- The roof of a robot's camera head has two M5 threads. This part closes them against rain and dust.
- The roof is flat, 9 mm thick, 53 mm across and 84 mm fore and aft. The threads go right through it.
- Datum: left edge of the roof, at mid-length. The threads lie at 17 and 39 mm across.
- Electronics sit under the roof, so nothing may come through it.
- Outdoors: rain, dust, knocks from branches. No other load.
- The cover must stay within the roof's outline and come off with a common key.
- Needed: 10 a year.

Two holes 22 mm apart need only a plate with enough land round them for sealant. I mill it from 6061 and paint it.

It measures 42 × 60 mm, centred on the threads. That leaves it 7 mm inside the left edge of the roof and 4 inside the right, and 12 mm at front and back. The upright corners have a 3 mm radius, so a branch finds no sharp one.

The plate is 7 mm thick, with a 1 mm recess for each M5 cap screw. The head therefore bears 6 mm above the roof, and a 14 mm screw enters it by 8 mm. That is good thread in aluminium and stops 1 mm short of the inside. Sealant under the plate doesn't stop water that creeps in under a screw's head and down its thread, so both screws are set in a sealing thread locker of medium strength, which a 4 mm key still breaks loose.

The part in CadQuery (millimetres):

```python
"""Head cap. The origin lies on the roof midway between the threads, 28 mm from its left edge; x points right, y forward, z up."""

import cadquery as cq

CLEARANCE = 5.5
COUNTERBORE = 9.5
HEAD_CAP_T = 7
HEAD_CAP_SCREWS = [(-11, 0), (11, 0)]

result = (
    cq.Workplane("XY")
    .box(42, 60, HEAD_CAP_T, centered=(True, True, False))
    .edges("|Z")
    .fillet(3)
    .faces(">Z")
    .workplane(origin=(0, 0, HEAD_CAP_T))
    .pushPoints(HEAD_CAP_SCREWS)
    .cboreHole(CLEARANCE, COUNTERBORE, 1)
)
```
